- One of two parallel rods that carry and push the gate of a vacuum slit valve. The rod itself stays in air.
- Lengths are from its gate end, with the valve shut.
- 0 to 4 mm: seated in a 16 mm bore of the gate's stainless sleeve, joined for good.
- 4 to 116 mm: inside a bellows of 17 mm bore.
- 121 to 185 mm: a bronze bush, 16 mm bore, in which it slides 42 mm.
- 222 mm: the face of a yoke, held by a central M6 screw that reaches 10 mm past that face.
- Side load: 350 N, static, acting 78 mm beyond the gate end. Push or pull: 650 N.
- 800 a year.

Bending at the bush mouth sizes this rod: 350 N × 199 mm is 70,000 N·mm. At 16 mm diameter that gives about 175 MPa. A 12 mm rod would see over 400 MPa and bend about three times as far, taking the gate with it.

17-4PH bar, bought aged, yields near 1,000 MPa and can be laser welded into the sleeve. The rod is turned and then ground to 15.96 mm, which leaves 0.04 mm of play in the bush and about 0.5 mm to the bellows.

It is one plain diameter over its full 222 mm, so it can be ground in one pass. Both ends have 0.5 mm chamfers to enter bush and sleeve. The yoke end is tapped M6, 12 mm deep, 2 mm more than the screw needs.

CAD program (OpenSCAD, mm):

```openscad
// Gate rod.

$fn = 96;

PLAY = 0.04;
CHAMFER = 0.5;
PITCH = [[2, 0.4], [3, 0.5], [5, 0.8], [6, 1], [8, 1.25]];
CORE = [[2, 1.6], [3, 2.5], [5, 4.2], [6, 5], [8, 6.8]];
ROD_D = 16;
BELLOWS_X = -63;
ROD_SEAT = 4;
YOKE_X = 155;
ROD_X = BELLOWS_X - ROD_SEAT;
ROD_L = YOKE_X - ROD_X;
ROD_THREAD = 12;
ROD_R = (ROD_D - PLAY) / 2;
eps = 0.01;

function drilled_depth(d, thread) = thread + 2 * lookup(d, PITCH);

module tapped(d, thread) {
    depth = drilled_depth(d, thread);
    translate([0, 0, -depth])
        cylinder(d = lookup(d, CORE), h = depth);
    translate([0, 0, -thread])
        cylinder(d = d, h = thread + eps);
}

module rod() {
    difference() {
        rotate_extrude()
            polygon([
                [0, 0],
                [ROD_R - CHAMFER, 0],
                [ROD_R, CHAMFER],
                [ROD_R, ROD_L - CHAMFER],
                [ROD_R - CHAMFER, ROD_L],
                [0, ROD_L]
            ]);
        translate([0, 0, ROD_L])
            tapped(6, ROD_THREAD);
    }
}

rod();
```
